Design the fixed end of a track tensioner. An M12 rod runs fore and aft along the hull's flat side, its axis 27 mm out. A lock nut on it, 18 mm across flats and 14.4 mm high with a 24 × 2.5 mm washer, has to be held in place lengthways but free to turn, so that turning it moves the rod. A mechanic must get an open-ended spanner on it from outside the hull.

The track pushes the rod forward with up to 2,600 N. The hull's side is 6 mm aluminium, and we can reach its inner face with a screwdriver bit or key during assembly. A rail runs 41 mm below the rod's axis, and the track's upper run passes 70 mm above it. The place is wet and muddy. 80 a year, two to a robot.

The nut needs a wall on each side and open access, which a slotted block gives. I cut 60 mm of 40 mm square 6061-T6 bar and mill a window 17.5 mm long across it. Nut and washer take 16.9 mm, so they turn freely but barely shift. The window is open above, below and outward for the spanner, with a 7 mm floor left against the hull. The rod passes through in a 12.5 mm hole.

The load goes forward, so the front wall is the thick one, 30.5 mm against 12 at the rear. Its length also resists tipping. 2,600 N × 27 mm is 70 Nm, and about the front edge that pulls only some 550 N on each rear screw.

Four M6 screws come from inside the hull into threaded holes, 18 mm deep, which stop short of the rod's hole. The block is tumbled and anodised.

The part in FreeCAD (millimetres):

```python
"""Anchor. Origin at its rear face, on the hull's side, level with the rod; X points forward and Z out from the hull. The tension nut turns in its window"""

import FreeCAD as App
import Part
from FreeCAD import Vector

SIDES = (1, -1)  # above and below the rod
rod_d = 12
rod_out = 27
anchor_size, anchor_l, anchor_window, anchor_floor = 40, 60, (12, 29.5), 7
anchor_screws = [(y, s * 13) for y in (6, 37) for s in SIDES]


def block(x, y, z):
    """A box between two values on each axis."""
    return Part.makeBox(x[1] - x[0], y[1] - y[0], z[1] - z[0], Vector(x[0], y[0], z[0]))


def pegs(starts, way, d, length):
    """Cylinders, or holes, that run from each start along a way."""
    return [Part.makeCylinder(d / 2, length, Vector(*start), way) for start in starts]


X = Vector(1, 0, 0)
Z = Vector(0, 0, 1)

half = anchor_size / 2
part = block((0, anchor_l), (-half, half), (0, anchor_size))
part = part.cut(block(anchor_window, (-half, half), (anchor_floor, anchor_size)))
part = part.cut(pegs([(0, 0, rod_out)], X, rod_d + 0.5, anchor_l))
part = part.cut(pegs([(*at, 0) for at in anchor_screws], Z, 6, 18))

result = part.removeSplitter()
Part.show(result)
```
